Job: the axle of a small tail wheel on a toy robot, fixed in the tail arm.

The wheel's plastic hub is 6.5 mm wide with a 4.4 mm bore, and it must turn freely. Beside it, the arm is 7 mm thick and has a round through hole of 3.5 mm, opened to 3.8 mm at the mouth. The space on both outer sides is free. The wheel carries about 0.15 N and turns at about 160 rpm, without oil and in some dust.

The child pushes the pin through the hub into the arm, as far as it goes. At that point the wheel must still have a little end play, without any judgement by the child. The pin must not work loose in use, yet it should come out for rebuilding. Two per robot make 400,000 a year.

Pushing "as far as it goes" must not clamp the wheel, so the pin stops on the arm and not on the hub. Its journal is 4.2 mm thick and 6.9 mm long. The journal's square end is wider than the hole's 3.8 mm mouth and lands on the arm. The 6.5 mm hub then keeps 0.4 mm of end play, and 0.2 mm of play on the journal's diameter.

A 6 mm head keeps the wheel on and gives fingers something to pull.

Beyond the journal the shank is a hexagon, 3.45 mm across corners, which slips into the hole. Two short bands, 3.6 mm across, crush inside the arm's 7 mm. I estimate 14 N each, 28 N together.

ABS is ample for 0.15 N at this speed. The pin is injection moulded lying down and parted through its axis, so the bands can sit in the middle of the shank without slides. The gate is on the head, away from the journal.

The part in FreeCAD (millimetres):

```python
"""Long pin. The axle of a tail wheel. The square end of its journal stops on the arm, and sets the hub's end play."""

import math
import FreeCAD as App
import Part
from FreeCAD import Vector

hole_d = 3.5
crush, crush_band, crush_ramp = 0.1, 0.7, 0.3  # the band's corners are this much wider than the hole; its length and ramps
slip = 0.05  # play of what is only located
lead_in = 0.4
play = 0.2  # running clearance
hub_width = 6.5
head_length = 3.6
journal_d, journal_head_d = 4.2, 6  # of the tail wheels
long_pin_length = 19
long_pin_bands = (1.2, 4.6)


def polar(r, angle):
    return (r * math.cos(math.radians(angle)), r * math.sin(math.radians(angle)))


def band(start):
    """A peg's band, as distances from its root."""
    return (start, start + crush_band)


def pegs(points, root, tip, *bands, hole=hole_d, corners=6, lead=lead_in):
    """Pegs along Z that slip in a round hole; only the corners of their bands crush."""
    length, loose, tight = abs(tip - root), hole - slip, hole + crush
    across = {0: loose, length - lead: loose, length: loose - 2 * lead}
    for start, end in bands:
        across.update({max(start - crush_ramp, 0): loose, start: tight, end: tight, end + crush_ramp: loose})
    sections = []
    for along in sorted(across):
        z = root + (tip - root) * along / length
        section = [Vector(*polar(across[along] / 2, 360 * k / corners), z) for k in range(corners)]
        sections.append(Part.makePolygon(section + section[:1]))
    peg = Part.makeLoft(sections, True, True)
    return [peg.translated(Vector(*point)) for point in points]


def headed_pin(d, length, *starts):
    """The head stands on Z = 0 and the shank points to -Z, with a band at each of the starts."""
    head = Part.makeCylinder(d / 2, head_length)
    head = head.makeChamfer(0.7, [e for e in head.Edges if e.CenterOfMass.z > head_length - 0.01])
    return head.multiFuse(pegs([(0, 0, 0)], 0, -length, *map(band, starts))).removeSplitter()


journal = hub_width + 2 * play
pin = headed_pin(journal_head_d, long_pin_length, *[journal + start for start in long_pin_bands])
pin = pin.fuse(Part.makeCylinder(journal_d / 2, journal, Vector(0, 0, -journal))).removeSplitter()

result = pin
Part.show(result)
```
